When a camera crane is parked, two ratchet straps tie its tail down to the dolly. The tail ends in two upright plates, 15 thick, whose middles are 275 apart. Design the cross-piece under them that the straps hook onto.

Each plate's lower edge has two M6 threads, 20 apart along the arm and 16 deep. The straps hook into M12 eye bolts with an 18 shank, 30 to each side of centre. They run forward and down at about 43° to the floor, and a strong person can draw each to 2 kN. Below the plates there is free space, and the piece should not stand out beyond the plates' outer faces. Plan for 15 a year.

A plain bar does this job: 6061 flat, 40 × 30, sawn to 290 so that it ends flush with the plates' outer faces. It needs only drilling and tapping.

The eye bolts screw straight into the bar. At 30 thick it takes their whole 18 shank, one and a half times the thread's diameter, which is what I want in aluminium.

Each strap pulls about 1.36 kN down and 1.45 kN forward, 107.5 from the nearer plate's middle. At the tapped holes that gives some 35 MPa from the downward pull and 20 MPa from the forward one. Together they are far below the alloy's yield of about 240 MPa.

The eyes hang below the bar, so the forward pull also tries to tip it. Two M6 screws at each end, 20 apart, resist that.

The part in build123d (millimetres):

```python
"""Strap bar."""

from build123d import *

UP = (0, 0, 1)
SIDES = (-1, 1)
BASE = (Align.CENTER, Align.CENTER, Align.MIN)
CLEAR = {3: 3.4, 4: 4.5, 5: 5.5, 6: 6.6, 8: 9, 10: 11, 12: 13.5, 16: 17.5}  # clearance holes, ISO 273


def grid(x, y, z=0):
    return [(i * x, j * y, z) for i in SIDES for j in SIDES]


SECTIONS = [(130, -160, 120, 6, -1630, 1500), (100, -135, 70, 4, -1560, 1620), (69, -112, 55, 4, -1490, 1690), (38, -89, 41, 4, -1450, 1980)]
HALF, KEEL, ROOF, WALL, REAR, FRONT = zip(*SECTIONS)
STRAP_EYE_X = 30
TAIL_T = 15
TAIL_X = HALF[0] + TAIL_T
STRAP_BAR_W = 40
STRAP_BAR_T = 30


def holes(points, d, depth, way=UP, sink=0):
    """Holes that start at the points and run along way, countersunk to the diameter sink."""
    with Locations(*[Plane(Vector(p), z_dir=way).location for p in points]):
        Cylinder(d / 2, depth, align=BASE, mode=Mode.SUBTRACT)
        if sink:
            Cone(sink / 2, d / 2, (sink - d) / 2, align=BASE, mode=Mode.SUBTRACT)


with BuildPart() as flat:
    Box(2 * TAIL_X, STRAP_BAR_W, STRAP_BAR_T, align=BASE)
    holes(grid(TAIL_X - TAIL_T / 2, 10), CLEAR[6], STRAP_BAR_T)
    holes([(x, 0) for x in (-STRAP_EYE_X, STRAP_EYE_X)], 12, STRAP_BAR_T)

result = flat.part
```
